This hollow shaft turns the next link of a drone's camera gimbal. Pan and roll use the same shaft, 100 a year.

Datum: output face, z into the drive.
- Output: the next link has a 12 mm pilot bore and M3 screws on a 20 mm circle, two for pan and four for roll.
- Two bearings, bore 10 and 5 wide, start at z = 5.5 and 14.5; the inner ring is 12.9 across.
- A motor hub slides on above them, driven by a 2 x 2 x 6 key at z = 23. An M10 x 0.75 nut at z = 28 to 30 clamps hub and rings.
- A ring magnet, 12 x 8 x 3, is bonded on from z = 30.5.
- Stop pins, 2.5 x 6, stand 12.4 from the axis and reach z = 7.5: one at 45 degrees for pan, two at ±123 for roll.
- A cable plug, 4 x 4 mm with rounded edges, passes through.
- Loads: 0.7 N m; 1.1 kg, 73 mm beyond the output face, at 3 g.

The plug sets the bore. Its rounded corners measure about 4.8 mm across, so the bore is 5.5. That leaves a thin wall on a 10 mm journal: about 1 mm under the key's seat and 1.8 under the thread. I use 7075 for that reason. Bending at the first bearing is 1.1 x 29.4 x 81 = 2,600 N mm, or about 30 MPa.

Journal, thread and bore are turned in one chucking, so they run true. The journal is 0.02 mm under the bearings' bore, and they slide on and are clamped by the nut. A 12.4 mm shoulder touches only the inner ring.

The output end is a 30 mm flange, 5 mm thick, with a 2 mm pilot and four threads. It has all three holes for stop pins, so one shaft serves both axes. Each hole is blind with a small vent, so a pin is pressed to a fixed depth.

CAD program (CadQuery, mm):

```python
"""Drive shaft."""

import math
import cadquery as cq

UP = (0, 0, 1)
RIGHT = (1, 0, 0)
PIN_PRESS = -0.02
LEAD = 0.4  # lead-in chamfer of seats and journals


def ring(r, count, start=0):
    return [(r * math.cos(a), r * math.sin(a)) for a in (math.radians(start + 360 * k / count) for k in range(count))]


BEARING_6800 = (10, 12.9, 19, 5)  # bore, inner ring, outside, width
RING_SLIP = 0.02
DRIVE_BEARING_Z = (5.5, 14.5)
FLANGE_D, FLANGE_T, FLANGE_SCREWS, PILOT_D, PILOT_L, SHAFT_BORE, SHAFT_SHOULDER_D = 30, 5, ring(10, 4), 12, 2, 5.5, 12.4
HUB_TOP = 30.5
KEY = (6, 2, 2)
KEY_Z = 23
KEY_SEAT = 1.2
STOP_PIN = (2.5, 6)
STOP_R = 12.4
STOP_ANGLE = 45
STOP_SEAT, STOP_VENT = 3.4, 1.5  # in a shaft's flange each is pressed down to the floor of a vented hole
PAN_STOP = 165
ROLL_STOP = 42
STOP_PINS = [ring(STOP_R, 1, angle)[0] for angle in (STOP_ANGLE, PAN_STOP - ROLL_STOP, ROLL_STOP - PAN_STOP)]  # pan has the first, roll the other two
MAGNET = (12, 8, 3)


def drilled(d, depth):
    """A blind hole that ends in the drill's point."""
    return spin([(0, 0), (d / 2, 0), (d / 2, -depth), (0, -depth - 0.3 * d)])


def spin(outline):
    """Revolves an outline of (radius, place along the axis)."""
    return cq.Workplane("XZ").polyline(outline).close().revolve(360, (0, 0, 0), (0, 1, 0))


JOURNAL_R = (BEARING_6800[0] - RING_SLIP) / 2
SHAFT_END, KEY_FLOOR = HUB_TOP + MAGNET[2], BEARING_6800[0] / 2 - KEY_SEAT
SHAFT_PILOT = [(PILOT_D / 2 - LEAD, -PILOT_L), (PILOT_D / 2 - 0.02, LEAD - PILOT_L), (PILOT_D / 2 - 0.02, 0), (FLANGE_D / 2 - LEAD, 0), (FLANGE_D / 2, LEAD)]
SHAFT_OUTSIDE = [
    (FLANGE_D / 2, FLANGE_T), (SHAFT_SHOULDER_D / 2, FLANGE_T), (SHAFT_SHOULDER_D / 2, DRIVE_BEARING_Z[0]),
    (JOURNAL_R, DRIVE_BEARING_Z[0]), (JOURNAL_R, HUB_TOP - LEAD), (JOURNAL_R - LEAD, HUB_TOP),
    (MAGNET[1] / 2 - 0.03, HUB_TOP), (MAGNET[1] / 2 - 0.03, SHAFT_END - 0.3), (MAGNET[1] / 2 - 0.33, SHAFT_END)]
KEY_PLACE = cq.Plane(origin=(KEY_FLOOR, 0, KEY_Z), xDir=UP, normal=RIGHT)


def make_key():
    return cq.Workplane(KEY_PLACE).slot2D(*KEY[:2]).extrude(KEY[2])


shaft = (
    spin([(SHAFT_BORE / 2, -PILOT_L), *SHAFT_PILOT, *SHAFT_OUTSIDE, (SHAFT_BORE / 2 + 0.3, SHAFT_END), (SHAFT_BORE / 2, SHAFT_END - 0.3)])
    .copyWorkplane(cq.Workplane("XY"))
    .pushPoints(FLANGE_SCREWS).circle(3 / 2).cutBlind(FLANGE_T)
    .pushPoints(STOP_PINS).circle(STOP_VENT / 2).cutBlind(FLANGE_T)
)
for x, y in STOP_PINS:
    shaft = shaft.cut(drilled(STOP_PIN[0] + PIN_PRESS, STOP_SEAT).translate((x, y, FLANGE_T)))

result = shaft.cut(make_key())
```
